- We need an arm that holds one BT30 holder, 3 kg with its tool, within 0.5 mm sideways, and swings 51° to take its fork on and off the holder in the spindle.
- From the pivot axis, "out" is away from the carousel's axis, "up" away from its base.
- Clevis: 28 mm slot, 10 mm pin, two bushes 12 mm outside with 1 mm flanges. Its floor, 34 down, stops the arm at rest; the floor's edge, 12 out, stops it swung.
- Holder's groove (60°, root 38, flange 46): 133 out, 68 up, mouth 55° above outward.
- Two 8 mm sprung pins, 5 mm past the holder's centre; one key, 15.9 × 6 mm.
- Detent plunger, 14 mm, points inward and 30° down; it gives 12.8 N m.
- Roller, 19 × 12 mm: 15 in, 27 up.
- The head's plate rubs the arm's back. A shroud seats 12 down, on two M5 screws 77 out and 22 apart.
- Hand pull 200 N; coolant.
- 3,000 a year, no dies.

The head's plate slides on the arm's back, so the surface must be hard. I use 42CrMo4, sand cast because there are no dies, then milled and nitrided, with the fitted bores honed after that. The outline parts at mid-width with 1.2° draft.

- **Hub:** milled to 25.94 mm. With two bush flanges it has 0.03 mm a side in the clevis, which keeps the fork true sideways.
- **Fork:** a ridge with 60° flanks enters the groove. Its tip lies on 39.2 mm, 0.6 mm clear of the root, so the flanks locate the holder. The 52 mm throat passes the flange with 3 mm a side. A 24 mm barrel on each side houses a pin.
- **Tail:** 21 mm wide round the 14 mm bore, leaving 3.5 mm walls. The bore ends 4 mm short of the bush bore.
- **Stops:** a heel milled 34 mm down for rest. The flat 12 mm down seats the shroud and also meets the clevis edge at 51°.
- **Roller:** runs in a 12.2 mm slot between two 6.9 mm cheeks.

The model, in build123d:

```python
"""Grip arm."""

from functools import cache
from math import radians, tan
from build123d import *

SLOPE = 35  # of the carousel's axis from level, on the machine
DRAFT = 1.2
TAP_DRILL = {5: (4.2, 0.8), 6: (5, 1), 8: (6.8, 1.25), 10: (8.5, 1.5)}  # core hole and pitch
SLIP = 0.01
PRESS_HOLE = 5.98
SPRING_PIN = (3, 20)
HUB_R = 12
SLOT_W = 28
ARM_W = 40
LUG_W = 29
BUSH_D = 12
BUSH_T = 1
FOOT_TOP = -34
TAIL_ANGLE, TAIL_L, TAIL_W, TAIL_BORE, TAIL_FLOOR = 30, 65, 21, 14, 10
TAIL = Rot(90 + TAIL_ANGLE, 0, 0)  # z along the detent's bore
KEEPER_OFF, KEEPER_AT = 6.5, 52  # a spring pin across the waist keeps the plunger in the arm
KEEPER = TAIL * Pos(0, KEEPER_OFF, KEEPER_AT) * Rot(0, 90, 0)
ROLLER_AT, ROLLER_D, ROLLER_W, SHOULDER, VALLEY, TRACK_BLEND = (-15, 27), 19, 12, (15, 29), 18, 6
FORK_TURN, FORK_TOP, FORK_UNDER = 90 - SLOPE, 3.5, -12
FORK = Pos(0, 133, 68) * Rot(FORK_TURN, 0, 0)  # origin in the middle of the holder's groove, z toward its taper
_, ROLLER_ALONG, ROLLER_UP = (FORK.inverse() * Pos(0, *ROLLER_AT)).position
ROLLER_SLOT = (-ROLLER_W / 2 - 0.1, ROLLER_W / 2 + 0.1, ROLLER_ALONG - 21, ROLLER_ALONG + 12, ROLLER_UP - ROLLER_D / 2 - 1.5)
RIDGE_D, RIDGE_W, THROAT, THROAT_Y = 39.2, 3.8, 52, -6  # BT30: 60 degree groove, root 38, flange 46
KEY_T = 6
KEY_SCREW = -40
KEY_Z = -6
KEY_SEAT = 16
KEY_LANE = 20
BARREL_Y, BARREL_D, BARREL_END, BARREL_FLOOR, CAP_THREAD, CAP_IN = 5, 24, 53, 39, 16, 8
PIN_D = 8
BARRELS = [FORK * Pos(0, BARREL_Y, 0) * Rot(0, turn, 0) for turn in (90, -90)]  # z outward along each barrel
SHROUD_SCREWS = [(-11, 77), (11, 77)]
BELOW, ABOVE = (Align.CENTER, Align.CENTER, Align.MAX), (Align.CENTER, Align.CENTER, Align.MIN)


def chamfered(outline):
    """The corners of a turned outline, with its chamfers cut."""
    corners = []
    for before, (r, z, *size), after in zip([outline[-1], *outline], outline, [*outline[1:], outline[0]]):
        corners += [tuple(Vector(r, z) + (Vector(*n[:2]) - Vector(r, z)).normalized() * size[0])[:2] for n in (before, after)] if size else [(r, z)]
    return corners


def turned(outline):
    with BuildPart() as body:
        with BuildSketch(Plane.XZ):
            Polygon(*chamfered(outline))
        revolve(axis=Axis.Z)
    return body.part


def patch(x0, x1, y0, y1, z=0, r=0):
    """A level rectangle by its edges, with corners of radius r."""
    with BuildSketch(Plane.XY.offset(z)) as sketch:
        with Locations(((x0 + x1) / 2, (y0 + y1) / 2)):
            RectangleRounded(x1 - x0, y1 - y0, r) if r else Rectangle(x1 - x0, y1 - y0)
    return sketch.sketch.face()


def rounded(corners, r, plane=Plane.XY):
    with BuildSketch(plane) as sketch:
        Polygon(*corners)
        if r:
            fillet(sketch.vertices(), r)
    return sketch.sketch.face()


def drafted(face, way, angle=DRAFT):
    """The face drawn along the vector way, narrowing by the draft (widening, if it is negative)."""
    prism = Solid.extrude(face, way)
    sides = [f for f in prism.faces() if abs(f.normal_at().dot(Vector(way).normalized())) < 0.5]
    return prism.draft(sides, Plane(face.center(), z_dir=way), angle)


def both_sides(face, half):
    """A side outline, drawn each way from the parting at x = 0."""
    return [drafted(face, (side * half, 0, 0)) for side in (1, -1)]


def drill(place, spots, d, depth):
    """Holes in the piece being built, down the z of place."""
    with Locations(*[place * Pos(*spot) for spot in spots]):
        Cylinder(d / 2, depth, align=BELOW, mode=Mode.SUBTRACT)


def tap(place, spots, d, depth):
    """Blind threads, over their core holes."""
    core, pitch = TAP_DRILL[d]
    drill(place, spots, d, depth)
    drill(place, spots, core, depth + 3 * pitch)


def machine(holes):
    """A table of (kind, place, spots, diameter, depth)."""
    for kind, *hole in holes:
        (tap if kind == "blind thread" else drill)(*hole)


MIDDLE = [(0, 0)]


def in_fork(along, up):
    """A point of the fork's middle plane in the arm's side view."""
    return tuple((FORK * Pos(0, along, up)).position)[1:]


def on_tail(along, up):
    """The same for the detent's bore."""
    return tuple((TAIL * Pos(0, up, along)).position)[1:]


@cache
def arm_casting():
    under, half = -HUB_R - 2, TAIL_W / 2
    shank = [(22, under), (45, under), (49, 6), (66, 4), (69, under), (85, under), (89, 0), in_fork(-74, FORK_UNDER), in_fork(-35, FORK_UNDER),
             in_fork(-35, FORK_TOP), in_fork(-60, FORK_TOP), (SHOULDER[0] - 1, SHOULDER[1] + 2), (6, 14)]
    tail = [on_tail(0, half), on_tail(TAIL_L + 2, half), on_tail(TAIL_L + 2, -half), on_tail(53, -half), (-26, FOOT_TOP - 1.5), on_tail(31, -half),
            on_tail(0, -half)]  # with the heel
    with BuildSketch(Plane.YZ) as hub:
        Circle(HUB_R)
        with Locations(ROLLER_AT):
            Circle(8)
        Polygon((-HUB_R, -3), (-6, under), (30, under), (30, VALLEY + 2), (2, VALLEY + 2), (ROLLER_AT[0] + 4.5, ROLLER_AT[1] + 6),
                (ROLLER_AT[0] - 7, ROLLER_AT[1] - 2.5))
    yoke = [(ARM_W / 2 - 1, -51), (32, -30), (45, -13), (45, BARREL_Y)]
    with BuildPart() as fork:
        add(both_sides(rounded([(-55, FORK_UNDER), (BARREL_Y, FORK_UNDER), (BARREL_Y, FORK_TOP), (-55, FORK_TOP)], 0, Plane.YZ), 50))
        extrude(rounded(yoke + [(-x, y) for x, y in yoke[::-1]], 0), BARREL_D, both=True, mode=Mode.INTERSECT)
        with Locations(*[FORK.inverse() * barrel for barrel in BARRELS]):
            Cone(BARREL_D / 2 + 0.6, BARREL_D / 2 - 0.6, BARREL_END + 2, align=ABOVE)
    with BuildPart() as casting:
        add(both_sides(rounded(shank, 3, Plane.YZ), ARM_W / 2))
        add(both_sides(hub.sketch.face(), LUG_W / 2))
        add(both_sides(rounded(tail, 2, Plane.YZ), half))
        add(FORK * fork.part)
    return casting.part


HUB_SIDES = [(-40, -30), (59, -30), (20, 2), (20, 40), (-40, 40)]  # clears the clevis over the whole swing
OVER_TRACK = [(-10, 50), (-2, VALLEY), (10, VALLEY), SHOULDER, in_fork(-63, FORK_TOP + 1), in_fork(-25, FORK_TOP + 1)]
RIDGE = [(0, -20), (RIDGE_D / 2 + 18 / tan(radians(30)), -RIDGE_W / 2 - 18), (RIDGE_D / 2, -RIDGE_W / 2), (RIDGE_D / 2, RIDGE_W / 2),
         (RIDGE_D / 2 + 18 / tan(radians(30)), RIDGE_W / 2 + 18), (0, 20)]
ARM_FLATS = [(12, 92, -HUB_R), (-39, -22, FOOT_TOP)]  # shroud pads with the swing stop, and heel: from, to, height
ARM_POCKETS = [(*ROLLER_SLOT, 4), (-THROAT / 2, THROAT / 2, THROAT_Y, 40, -20, 3),
               (-KEY_LANE / 2, KEY_LANE / 2, KEY_SCREW, 0, KEY_Z + KEY_T, 4),  # passes the spindle's key as the fork tilts away
               (-KEY_SEAT / 2, KEY_SEAT / 2, KEY_SCREW - KEY_SEAT / 2, 0, KEY_Z, KEY_SEAT / 2 - 0.01)]  # in the fork's plane
ON_HUB, HUB_HALF = Plane.YZ.offset(LUG_W / 2).location, SLOT_W / 2 - BUSH_T - 3 * SLIP
ARM_HOLES = [("honed", ON_HUB, MIDDLE, BUSH_D, LUG_W), ("honed", ON_HUB, [ROLLER_AT], PRESS_HOLE, LUG_W),
             ("drilled", KEEPER * Pos(0, 0, TAIL_W / 2), MIDDLE, SPRING_PIN[0], TAIL_W + 1),
             ("milled", TAIL * Pos(0, 0, TAIL_L + 3), MIDDLE, 32, 3),
             ("honed", TAIL * Pos(0, 0, TAIL_L), MIDDLE, TAIL_BORE, TAIL_L - TAIL_FLOOR),
             ("blind thread", Pos(0, 0, -HUB_R) * Rot(0, 180, 0), SHROUD_SCREWS, 5, 12.5),
             ("thread", FORK * Pos(0, 0, KEY_Z), [(0, KEY_SCREW)], 5, KEY_Z - FORK_UNDER + 2),
             *[hole for end in [barrel * Pos(0, 0, BARREL_END) for barrel in BARRELS] for hole in (
                 ("milled", end * Pos(0, 0, 3), MIDDLE, BARREL_D + 4, 3), ("thread", end, MIDDLE, CAP_THREAD, CAP_IN + 2.5),
                 ("milled", end, MIDDLE, CAP_THREAD - 1.5, BARREL_END - BARREL_FLOOR),  # core of M16 x 1.5
                 ("honed", end, MIDDLE, PIN_D, BARREL_END - THROAT / 2 + 2))]]

with BuildPart() as arm:
    add(arm_casting())
    for way in (1, -1):
        extrude(rounded(HUB_SIDES, 0, Plane.YZ.offset(way * HUB_HALF)), 10, dir=(way, 0, 0), mode=Mode.SUBTRACT)
    for y0, y1, z in ARM_FLATS:
        extrude(patch(-ARM_W, ARM_W, y0, y1, z), -5, mode=Mode.SUBTRACT)
    extrude(rounded(OVER_TRACK, TRACK_BLEND, Plane.YZ), ARM_W / 2 + 1, both=True, mode=Mode.SUBTRACT)
    for pocket in ARM_POCKETS:
        extrude(FORK * patch(*pocket), 40, mode=Mode.SUBTRACT)
    add(FORK * (turned(RIDGE) & Solid.make_cylinder(THROAT / 2 - 0.5, 40, Plane.XY.offset(-20))), mode=Mode.SUBTRACT)
    machine(ARM_HOLES)

result = arm.part
```
